This servo gear has to turn over a fixed tower that stands in its way. It takes 4 to 1 from one gear and drives another at 3.5 to 1.

Origin: the tower's axis at deck level, z up. The tower is 7.2 mm across up to z = 3.6, then a 3.2 mm boss up to z = 5.7, which carries the gear. A 1.5 mm steel pin goes on to z = 11.4. Both neighbours lie 9.00 mm away on one axis, with 20° teeth:
- driver: 12 teeth, module 0.3, shift +0.35, z = 1.4 to 3.2; a wheel below it ends at z = 1.4;
- driven: 35 teeth, module 0.4, shift −0.35, z = 7.9 to 10.2.

Between them, from z = 3.5 to 7.9, a third gear leaves only 5.8 mm of radius. The pin's upper socket starts at z = 10.4. Stall torque is 30 mN·m, speed 600 rpm, greased, −10 to 60 °C. Make 2,000 a year.

The gear has to carry torque past the tower from a low wheel to a high pinion. A hollow drum joins them: 7.8 mm inside, which clears the tower by 0.3 mm, and 9.8 mm outside, which keeps 0.9 mm from the third gear. Its wall is about 1 mm.

The ratios give 48 teeth at module 0.3 below and 10 at module 0.4 above, each shifted to suit its neighbour. The wheel is 1.2 mm thick and ends 0.4 mm below the third gear. The small teeth see 30/2 = 15 N.

I mould it in acetal for running on steel. Both rows of teeth and the bore's pin are in one half of the mould; the other half forms the hollow, which is slightly tapered.

The bore, 1.55 mm, runs for 4.15 mm above the tower and its lead-in, so the wheel hangs below its bearing without much tilt. Inner corners are rounded by 0.45 mm. Gate scars lie in three shallow wells under the wheel.

CAD program (CadQuery, mm):

```python
"""Gear 2. A drum between wheel and pinion covers the deck's tower.

z = 0 is the wheel's underside, 1.9 mm above the deck. TOWER_TOP_Z and GEAR2_Z count from the servo's underside, 22.3 mm below the deck.
"""

from math import acos, cos, degrees, pi, radians, sin, tan
import cadquery as cq

STAGES = [(0.25, 11, 61), (0.3, 12, 48), (0.4, 10, 35), (0.5, 10, 34)]
PRESSURE_ANGLE = 20
SHIFT = 0.35  # pinions outward, wheels inward
TOOTH_DEPTH = 2.3  # in modules; the mating tips clear the round roots
BACKLASH = 0.05  # at each mesh, shared by the two gears
PIN_PLAY = 0.05  # of the gears on their pins; the moulds' bores, seats and journals are brought to size after the first shots, within 0.02
FIT = 0.05
LEAD_IN = 0.3
ROOT_R = 0.3  # inside corners of the mouldings
TOWER_TOP_Z = 28
PIN_D = 1.5
GEAR_BORE = PIN_D + PIN_PLAY
END_PLAY = 0.05
GEAR2_Z, GEAR2_FACE, GEAR2_H = 24.2, 1.2, 8.3
DRUM_D, DRUM_BORE, DRUM_H = 9.8, 7.8, 5.1
GATES, WELL_D, WELL_DEPTH = 3, 1.6, 0.2  # the gear is fed by a ring of pin gates, whose scars lie in wells
GEAR2_GATE_R = 5


def polar(r, angle):
    return r * cos(radians(angle)), r * sin(radians(angle))


def turned(*points):
    """A solid of revolution about z from its (r, z) profile."""
    return cq.Workplane("XZ").polyline(points).close().revolve(360, (0, 0), (0, 1))


def gate_wells(radius):
    """The ring of wells in a gear's underside."""
    well = cq.Solid.makeCone(WELL_D / 2, WELL_D / 2 - WELL_DEPTH, WELL_DEPTH)
    return cq.Workplane("XY").polarArray(radius, 0, 360, GATES).eachpoint(well)


def tip_radius(module, teeth, shift):
    return module * (teeth / 2 + 1 + shift)


def gear_outline(z, module, teeth, shift, phase=0.0):
    """Involute spur teeth; each root is one full round that runs into both flanks without a notch. At phase 0 a tooth points along +x."""
    alpha, pitch = radians(PRESSURE_ANGLE), 360 / teeth
    tip = tip_radius(module, teeth, shift)
    root = tip - TOOTH_DEPTH * module
    base = module * teeth / 2 * cos(alpha)

    def lean(r):
        return acos(min(base / r, 1))

    def half(r):
        return degrees((pi / 2 + 2 * shift * tan(alpha) - BACKLASH / module / 2) / teeth + tan(alpha) - alpha - tan(lean(r)) + lean(r))

    # the foot is where the root's round is tangent to the flank, at the base circle or above it
    foot = root
    for _ in range(4):
        gap = radians(pitch / 2 - half(foot))
        foot = max(base, root / (cos(gap) - sin(gap) * tan(pi / 4 - (gap + lean(foot)) / 2)))
    middle = 0.6 * foot + 0.4 * tip

    outline = cq.Workplane("XY").workplane(offset=z).moveTo(*polar(foot, phase * pitch - half(foot)))
    for k in range(teeth):
        at = (k + phase) * pitch
        outline = (
            outline
            .threePointArc(polar(middle, at - half(middle)), polar(tip, at - half(tip)))
            .lineTo(*polar(tip, at + half(tip)))
            .threePointArc(polar(middle, at + half(middle)), polar(foot, at + half(foot)))
            .threePointArc(polar(root, at + pitch / 2), polar(foot, at + pitch - half(foot)))
        )
    return outline.close()


def pinion_outline(z, stage):
    module, teeth, _ = STAGES[stage]
    return gear_outline(z, module, teeth, SHIFT)


def wheel_outline(z, stage, phase=0.0):
    module, _, teeth = STAGES[stage]
    return gear_outline(z, module, teeth, -SHIFT, phase)


hollow = TOWER_TOP_Z + END_PLAY - GEAR2_Z
drum = turned((0, GEAR2_FACE), (DRUM_D / 2 + FIT, GEAR2_FACE), (DRUM_D / 2, DRUM_H), (0, DRUM_H))
# the drum's hollow, then the pin's bore with its lead-in
bore = turned(
    (0, 0),
    (DRUM_BORE / 2 + FIT, 0),
    (DRUM_BORE / 2, hollow),
    (GEAR_BORE / 2 + LEAD_IN, hollow),
    (GEAR_BORE / 2, hollow + LEAD_IN),
    (GEAR_BORE / 2, GEAR2_H),
    (0, GEAR2_H),
)
rims = [(GEAR2_FACE, DRUM_D / 2 + FIT), (hollow, DRUM_BORE / 2), (DRUM_H, DRUM_D / 2)]

result = (
    wheel_outline(0, 1, phase=0.5).extrude(GEAR2_FACE)
    .union(drum)
    .union(pinion_outline(DRUM_H, 2).extrude(GEAR2_H - DRUM_H))
    .cut(bore)
    .edges("%CIRCLE")
    .filter(lambda e: any(abs(e.Center().z - z) < 1e-3 and abs(e.radius() - r) < 1e-3 for z, r in rims))
    .fillet(1.5 * ROOT_R)
    .cut(gate_wells(GEAR2_GATE_R))
)
```
